- Job: the driven wheel of a small robot, turned directly by a motor shaft.
- Shaft: 1.5 mm steel, standing 11 mm out of the motor's face and leaning 45° to the floor, tip down. A bearing bush fills the first 1.3 mm from that face and must not be touched.
- The wheel runs on its lower rim, at the shaft's tip.
- At 6,000 rpm and 0.2 mN m it should give at least 0.5 m/s and 0.1 N at the floor. Stall torque is 0.7 mN m.
- Floor load: 0.24 N running, up to 7.7 N standing when cells are changed.
- Indoors, on tables and hard floors. The builder fits it by hand and can replace it.
- 40,000 a year.

Speed asks for a diameter of at least 1.6 mm and force for no more than 4 mm. I choose 3 mm, which swells to 3.13 mm on the shaft: 0.98 m/s, and 0.2 / 1.57 = 0.13 N. A plain sleeve does this, so it is cut square from extruded EPDM tube and needs no mould.

The bore is 1.2 mm, stretched onto the 1.5 mm shaft. I estimate 0.4 MPa of grip pressure. Over 9 mm of length, with a friction of 0.5, that holds 0.4 × π × 1.5 × 9 × 0.5 = 8.5 N, or 6 N mm. The motor gives 0.7 N mm, and the standing load pushes the sleeve up the shaft with 5.4 N.

At 9 mm long and flush with the tip, the tyre has steel inside the rim that runs on the floor, and it ends 0.7 mm short of the bush.

The model, in build123d:

```python
"""Tyre, as cut. z runs toward the shaft's tip from the tyre's upper end, which sits 2 mm from the motor's face."""

from build123d import *

SHAFT_D = 1.5
TYRE_D, TYRE_L = 3, 9
TYRE_BORE = SHAFT_D - 0.3  # stretched onto the shaft
ON_BASE = (Align.CENTER, Align.CENTER, Align.MIN)

with BuildPart() as tyre:
    Cylinder(TYRE_D / 2, TYRE_L, align=ON_BASE)
    Hole(TYRE_BORE / 2)

result = tyre.part
```
